One cord bends a robot thumb at its root, and it needs a pulley there. The cord is a doubled strand of 0.7 mm, the two lying side by side. At rated load 221 N of its pull are left after friction, the pulley's own included, and the joint needs at least 1.37 N m from them. At the current limit, leaving friction aside, the pull rises to 303 N, wrapped through up to 120°. The cord runs in up to 3.7° aslant to the groove, as the thumb swings, and out 3.1° aslant.

The pulley runs free on a greased steel pin of 3.006 mm. Along the pin it has 4.25 mm between another pulley, which it may touch, and a ring magnet 5 mm across. The cord's middle must lie 1.15 mm from the end next to the other pulley. A fixed keeper curves round at a radius of 7.2 mm. Beside the groove, toward the magnet, a spring's straight wire comes within 2.5 mm of the pin's axis when the joint is fully bent. The spring's loop, of 0.7 mm wire, hangs on a fixed 2 mm stud that stands 5 mm from the pin's axis and ends 2.4 mm from the other pulley. The pulley must keep the loop from slipping off that end.

The joint turns 75°, slowly, in dry air. Quantity: 200 a year.

The torque sets the radius: 1.37 N m / 221 N = 6.2 mm at least. I take 6.5 mm to the cord's middle, which gives about 1.43 N m. The rim is then at 6.95 mm and keeps 0.25 mm from the keeper, too little for a 0.7 mm cord to slip through.

The groove is 1.5 mm wide, so both strands lie flat beside each other at the same radius and share the pull. With two thin flanks the disc is 2.2 mm thick. Its flat side stands 0.15 mm from the stud's end, too little for the spring's loop to slip off.

Both lips of the groove have a smooth radius of 0.2 mm. At 3.7° the cord is 0.16 mm aside where it crosses the rim, but the groove leaves it only 0.05 mm, so it would chafe on a sharp edge. Of each flank's 0.35 mm, 0.15 mm still stands at the full rim, so the gap to the keeper stays as it is.

On that width alone the pulley could tilt, so a hub of 1.95 mm runs on toward the magnet and holds it in place along the pin. The hub is 4.4 mm across, which leaves the spring's wire 0.3 mm.

Phosphor bronze runs on the greased steel pin without a separate bush. The wrapped cord loads it with 2 × 303 × sin 60° = 525 N, or 525 / (3 × 4.15) = 42 MPa on average. It is higher under the groove, so wear there is to be tested. All of it is turned, with a 3.07 mm bore.

The part in build123d (millimetres):

```python
"""Root pulley."""

from build123d import *

PIN_D = 3
PRESS = 0.04
RUNNING = 0.03
ROOT_SLOT = 8.2
CORD_D = 0.7
MAGNET_T = 1.5
MAGNET_GAP = 0.2
CORD_GROOVE = 1.5
ROOT_R = 6.5
PULLEY_T = 2.2
RIM = 0.45
LIP_R = 0.2  # the cord runs aslant over the groove's lips, which are left smooth
PULLEY_PLAY = 0.05
PULLEY_HUB_D = 4.4
CURL_PULLEY_X = PULLEY_PLAY - ROOT_SLOT / 2
ROOT_PULLEY_X = CURL_PULLEY_X + PULLEY_T + PULLEY_PLAY
ROOT_HUB_L = ROOT_SLOT / 2 - MAGNET_GAP - MAGNET_T - PULLEY_PLAY - ROOT_PULLEY_X - PULLEY_T


def shape(plane, corners, r=0):
    """A polygon, with all its corners rounded by r."""
    turning = sum(a[0] * b[1] - a[1] * b[0] for a, b in zip(corners, [*corners[1:], corners[0]]))
    with BuildSketch(plane) as sketch:
        Polygon(*corners[::1 if turning > 0 else -1], align=None)
        if r:
            fillet(sketch.vertices(), r)
    return sketch.sketch


def pulley_profile(cord, hub=0):
    """A pulley for the doubled cord at radius cord, with a hub that fills the pin up to the magnet."""
    bore, rim, bottom, flank = (PIN_D + RUNNING + PRESS) / 2, cord + RIM, cord - CORD_D / 2, (PULLEY_T - CORD_GROOVE) / 2
    end = [(PULLEY_HUB_D / 2, PULLEY_T), (PULLEY_HUB_D / 2, PULLEY_T + hub)] if hub else []
    return [(bore, 0), (rim, 0), (rim, flank), (bottom, flank), (bottom, PULLEY_T - flank), (rim, PULLEY_T - flank), (rim, PULLEY_T), *end, (bore, PULLEY_T + hub)]


profile = pulley_profile(ROOT_R, ROOT_HUB_L)

with BuildPart() as part:
    revolve(shape(Plane.XZ, profile), Axis.Z)
    # of the rim's four edges, the middle two are the groove's lips
    fillet(part.edges().filter_by(GeomType.CIRCLE).group_by(SortBy.RADIUS)[-1].sort_by(Axis.Z)[1:3], LIP_R)

result = part.part
```
